Battery and inverter share a bay at the front of a box trailer. On each side, between the bay and the outer wall, is an open well where a gas strut works and rain drains away. A partition is needed to keep that water off the electrics.

Datum: the bulkhead's front face, at floor level.
- Steel posts, 50 mm wide, stand at 0 to 50 and 708 to 758 mm. Their inner faces are flush and carry the partition.
- The front wall is at 758 mm.
- A cross rail fills 708 to 758 mm, from 650 to 700 mm high.
- The shelf's underside is at 873 mm. Its skirt hangs in the well down to 704 mm, 5 mm outboard of the posts' inner faces.
- The strut's lower screw lies 593 mm forward and 500 mm up, about 11 mm out in the well. Its head is 10.5 mm across and is driven from inside the bay.
- No load but splashes and road vibration.
- 50 a year, for left and right.

This is a splash wall with no load to carry, so a flat laser-cut sheet of 1.5 mm 5052 is enough. Anodising suits the wet side. With no bends and no handed features, the same blank serves left and right.

The outline follows the opening with gaps of 0.5 to 1 mm, so it drops in without trimming. Only its foot has no gap: it stands on the floor's edge, and a bead of polyurethane sealant along it keeps the well's water out. Its front upper corner is stepped back at 649 mm to pass under the cross rail. Behind that step the sheet carries on up to 872 mm, 1 mm short of the shelf, because a sheet that stopped at the rail would leave 55 mm open below the shelf's skirt. As drawn, it overlaps the skirt by 168 mm.

Three 5 mm rivet holes on each post's centreline, at 60, 340 and 620 mm, hold it against the flush faces. A 16 mm hole faces the strut's screw, so a strut can be changed without drilling out rivets. A standard blanking grommet shuts it afterwards.

CAD program (CadQuery, mm):

```python
"""Bay side. It shuts the bay off from the strut's open well, and reaches up inside the shelf's skirt.
x runs through the sheet, y forward from the rear of the box and z up from the floor; the bulkhead's front face is at y = 1682."""

import cadquery as cq

BOX_LENGTH = 2440
WALL_HEIGHT = 700
WALL_T = 2
RIVET_HOLE = 5
TUBE = 50
FRONT_Y = BOX_LENGTH - TUBE / 2
POST_RIVET_Z = (60, 340, 620)
STRUT_FOOT = (2275, 500)
BULKHEAD_Y = 1680
SHELF_Z = 875
MID_POST_Y = BULKHEAD_Y + WALL_T + TUBE / 2
BAY_SIDE_T = 1.5

BAY_SIDE_RIVETS = [(y, z) for y in (MID_POST_Y, FRONT_Y) for z in POST_RIVET_Z]

rear, step, under, top = BULKHEAD_Y + WALL_T + 0.5, BOX_LENGTH - TUBE - 0.5, WALL_HEIGHT - TUBE - 1, SHELF_Z - WALL_T - 1

side = (
    cq.Workplane("YZ")
    .polyline([(rear, 0), (BOX_LENGTH - 1, 0), (BOX_LENGTH - 1, under), (step, under), (step, top), (rear, top)])
    .close()
    .extrude(BAY_SIDE_T / 2, both=True)
    .edges("|X")
    .fillet(2)
)
side = side.faces(">X").workplane(origin=(0, 0, 0)).pushPoints(BAY_SIDE_RIVETS).hole(RIVET_HOLE)
side = side.faces(">X").workplane(origin=(0, 0, 0)).pushPoints([STRUT_FOOT]).hole(16)  # for the strut's screw

result = side
```
